An elastic loop of 8 mm latex tubing pulls two robot arms open. It hooks over a post on each arm's crank, and that post is what we need: two a year.

The crank is aluminium plate, 10 mm thick, and nothing may stick out below it. From its top face, the loop's two strands lie round the post at 4.4 and 14.4 mm height and pull sideways with about 60 N together. As the arm swings, the post passes beneath a fixed plate 27.5 mm above the crank. The tubing must neither climb off nor be cut, and it slides round the post by a quarter turn at each swing. The post is never taken out.

Latex is cut by edges and rough surfaces, so the post is turned smooth, 10 mm across where the tubing runs. 303 stainless turns cleanly and won't rust and roughen.

Two 8 mm strands fill the first 18.4 mm. The neck runs straight to 20 mm, then flares at 45 degrees into a 14 mm head that keeps the loop from climbing off. The top is at 24 mm, 3.5 mm below the fixed plate. Left sharp, the head's two rims, at 22 and 24 mm, could nick the latex as the loop is hooked over them, so both are rounded to 0.5 mm radius.

An 8 mm spigot, 9 mm long, is pressed into a reamed hole and stays 1 mm inside the crank's underside. It is 0.03 mm over size and knurled, so it doesn't turn with the tubing. If the upper strand took all 60 N, the spigot would bend with 0.86 N·m, about 17 MPa.

CAD program (FreeCAD, mm):

```python
"""Loop post."""

import FreeCAD as App
import Part
from FreeCAD import Vector

POST_D = 10
LOOP_POST_H = 22
POST_HEAD_D = 14
POST_HEAD = 2
POST_HEAD_EDGE = 0.5  # radius of the head's rims, which the latex is hooked over
POST_SPIGOT_D = 8
POST_SPIGOT = 9
PRESS = 0.03


def half_section(*points):
    """The (radius, z) outline of a round piece."""
    corners = [Vector(r, 0, z) for r, z in points]
    return Part.Face(Part.makePolygon(corners + corners[:1]))


def post_outline(height):
    spigot, neck, head = (POST_SPIGOT_D + PRESS) / 2, POST_D / 2, POST_HEAD_D / 2
    return [
        (0, -POST_SPIGOT), (spigot - 0.5, -POST_SPIGOT), (spigot, 0.5 - POST_SPIGOT), (spigot, 0), (neck, 0),
        (neck, height - head + neck), (head, height), (head, height + POST_HEAD), (0, height + POST_HEAD),
    ]


height = LOOP_POST_H

post = half_section(*post_outline(height)).revolve(Vector(0, 0, 0), Vector(0, 0, 1), 360)
rims = [e for e in post.Edges if isinstance(e.Curve, Part.Circle) and abs(e.Curve.Radius - POST_HEAD_D / 2) < 1e-4]
post = post.makeFillet(POST_HEAD_EDGE, rims)

result = post
Part.show(result)
```
